- Task: close the underside of a servo and hold its circuit board and motor firmly in place, without fasteners of their own.
- Datum: z 0 is the servo's underside, x from the case's middle.
- The housing above ends at z 3.1, outline 39.7 x 19.3, with a 37.8 x 17.6 opening and a 4 mm post at each screw.
- Four 1.7 mm screws at x ±18, y ±7.8; heads 3.2 x 1.4 must not stand out below.
- Board underside at z 2.3. Housing ribs back it at x 10, y ±6.4 to ±9.2; the 17 mm motor backs it at x -10.05. A 0.8 mm square key on each rib, at y ±8.3, passes through the board and ends at z 1.9.
- Solder joints reach down to z 1.5, the motor's 5 mm rear boss to z 1.9.
- A lead grommet with a 5.2 x 3.2 neck, to be squeezed to 5.2 x 2.6, lies centred on the joint at the +x end.
- Dust and damp grass outside; 100,000 a year.

The cover is a shallow tray with a 1.1 mm floor, which leaves 0.4 mm under the solder joints. It is moulded in PA6-GF30, parted at its rim, so the pads, lugs and grommet notch come with it.

The board is bedded in sealant. Two pads stand under it opposite the housing's ribs, and a ring of 8.2 mm outside and 6.4 mm bore opposite the motor, around the rear boss. Pinching the board between them would not hold it: a 1 mm board is made to ±0.1 mm, so with pads 0.04 mm higher than its underside, a thin one would lie 0.06 mm loose. Higher pads would bow the cover and open its joint between the screws. So pads and ring end at z 2.1, and each gets a bead of silicone-free elastic sealant (MS polymer) just before the cover is screwed on. It fills the 0.1 to 0.3 mm that is left under the board, takes up another 0.1 mm either way from the mouldings and the motor, and sets without pushing on the cover. Silicone is ruled out, since its vapour would foul and wear the motor's brushes in the closed case.

The corners are notched 1.4 mm deep, so the screw heads end flush. Four lugs reach 0.8 mm into the housing, between its end walls and screw posts, and locate the cover both ways with 0.1 mm of play. Half the grommet's notch is cut in the +x wall; the housing has the other half.

The model, in CadQuery:

```python
"""Bottom cover."""

import math
import cadquery as cq

CASE_L, CASE_W, CORNER_R = 40.4, 20, 0.6
DRAFT = 0.5  # degrees; the case narrows a little toward the cover
WALL = 1.1
COVER_H = 3.1
BAND_Z = 24.1
BAND_STEP = 0.15
SCREW_X, SCREW_Y = 18, 7.8
SCREW_HEAD_D = 3.2
SCREW_CLEAR_D = 1.9
POST_R = 2
NOTCH_X, NOTCH_DEPTH = 16.1, 1.4
NOTCH_Y, NOTCH_SIDE = 5.9, 8
LEAD_IN, ROOT_R = 0.3, 0.4  # chamfer at each mouth, radius in inside corners
FIT_GAP = 0.1  # play at each lip, lug and pilot
ROOM_L, ROOM_W = 37.8, 17.6  # at the open end
LIP_H = 0.8
BOARD_RIB_Y = 6.4
LUG_L, LUG_T = 2, 0.9
PAD_L, PAD_W, RING_BORE, RING_D, BOARD_GAP = 2, 1.2, 6.4, 8.2, 0.2  # sealant fills the gap, 0.1 to 0.3 with the board's scatter
STAGES = [(0.3, 10, 50), (0.3, 11, 49), (0.3, 12, 48), (0.4, 13, 42)]  # module, pinion, wheel; from the motor on
SPANS = [m * (pinion + wheel) / 2 for m, pinion, wheel in STAGES]
OUTPUT_X = 10
CENTRE_X = OUTPUT_X - SPANS[3]
MOTOR_X = CENTRE_X - SPANS[0] - FIT_GAP / 2  # set out by the play of its pilot
EDGE = 0.15
BOARD_Z = 2.3
RELIEF_NECK = (5.2, 2.6)
SLOPE = math.tan(math.radians(DRAFT))
WAIST_L, WAIST_W = (size - 2 * BAND_STEP for size in (CASE_L, CASE_W))
FOOT_L, FOOT_W = (size - 2 * SLOPE * (BAND_Z - COVER_H) for size in (WAIST_L, WAIST_W))
SCREWS = [(sx * SCREW_X, sy * SCREW_Y) for sx in (-1, 1) for sy in (-1, 1)]


def level(z):
    return cq.Workplane("XY", origin=(0, 0, z))


def hanging(z):
    """A workplane at height z that faces down."""
    return cq.Workplane(cq.Plane((0, 0, z), (1, 0, 0), (0, 0, -1)))


def corner_blocks(z, height, x, y, radius):
    """Four rounded blocks whose inner sides lie at x and y."""
    return (
        level(z)
        .rarray(2 * x + NOTCH_SIDE, 2 * y + NOTCH_SIDE, 2, 2)
        .rect(NOTCH_SIDE, NOTCH_SIDE)
        .extrude(height)
        .edges("|Z")
        .fillet(radius)
    )


lug_x, lug_y = ROOM_L / 2 - FIT_GAP, SCREW_Y - POST_R - FIT_GAP

foot = cq.Sketch().rect(FOOT_L, FOOT_W).vertices().fillet(CORNER_R - BAND_STEP)
cover = hanging(COVER_H).placeSketch(foot).extrude(COVER_H, taper=DRAFT)

# corner notches for the screw heads
cover = cover.cut(corner_blocks(0, NOTCH_DEPTH, NOTCH_X, NOTCH_Y, SCREW_HEAD_D / 2))

# hollow for the board
hollow = (
    level(WALL)
    .rect(ROOM_L, ROOM_W)
    .extrude(COVER_H - WALL)
    .cut(corner_blocks(WALL, COVER_H - WALL, NOTCH_X - WALL, NOTCH_Y - WALL, SCREW_HEAD_D / 2 + WALL))
    .faces("<Z")
    .edges()
    .fillet(ROOT_R)
)
cover = cover.cut(hollow)

# lugs that locate it between the housing's end walls and posts
lugs = (
    level(WALL)
    .rarray(2 * lug_x - LUG_T, 2 * lug_y - LUG_L, 2, 2)
    .rect(LUG_T, LUG_L)
    .extrude(COVER_H + LIP_H - WALL)
    .edges(">Z")
    .filter(lambda e: abs(e.Center().x) > lug_x - 0.01 or abs(e.Center().y) > lug_y - 0.01)
    .chamfer(LEAD_IN)
)
# they are tied to the walls up to the seam
ties = (
    level(WALL)
    .rarray(2 * lug_x, 2 * lug_y - LUG_L, 2, 2)
    .rect(LUG_T, LUG_L)
    .extrude(COVER_H - WALL)
)
cover = cover.union(lugs).union(ties)

# two pads opposite the housing's ribs and a ring opposite the motor; a bead of silicone-free sealant on each beds the board
pad_y = BOARD_RIB_Y + PAD_W / 2
pads = (
    level(WALL)
    .pushPoints([(OUTPUT_X, -pad_y), (OUTPUT_X, pad_y)])
    .rect(PAD_L, PAD_W)
    .extrude(BOARD_Z - BOARD_GAP - WALL)
)
ring = (
    level(WALL)
    .center(MOTOR_X, 0)
    .circle(RING_D / 2)
    .circle(RING_BORE / 2)
    .extrude(BOARD_Z - BOARD_GAP - WALL)
)
cover = cover.union(pads).union(ring)

cover = cover.cut(level(0).pushPoints(SCREWS).circle(SCREW_CLEAR_D / 2).extrude(COVER_H))
cover = (
    cover.edges("%CIRCLE")
    .filter(lambda e: abs(e.Center().z - NOTCH_DEPTH) < 0.001 and abs(2 * e.radius() - SCREW_CLEAR_D) < 0.015)
    .chamfer(EDGE)
)

# half of the notch for the strain relief
cover = cover.cut(cq.Workplane().box(3 * WALL, *RELIEF_NECK).translate((FOOT_L / 2, 0, COVER_H)))

result = cover
```
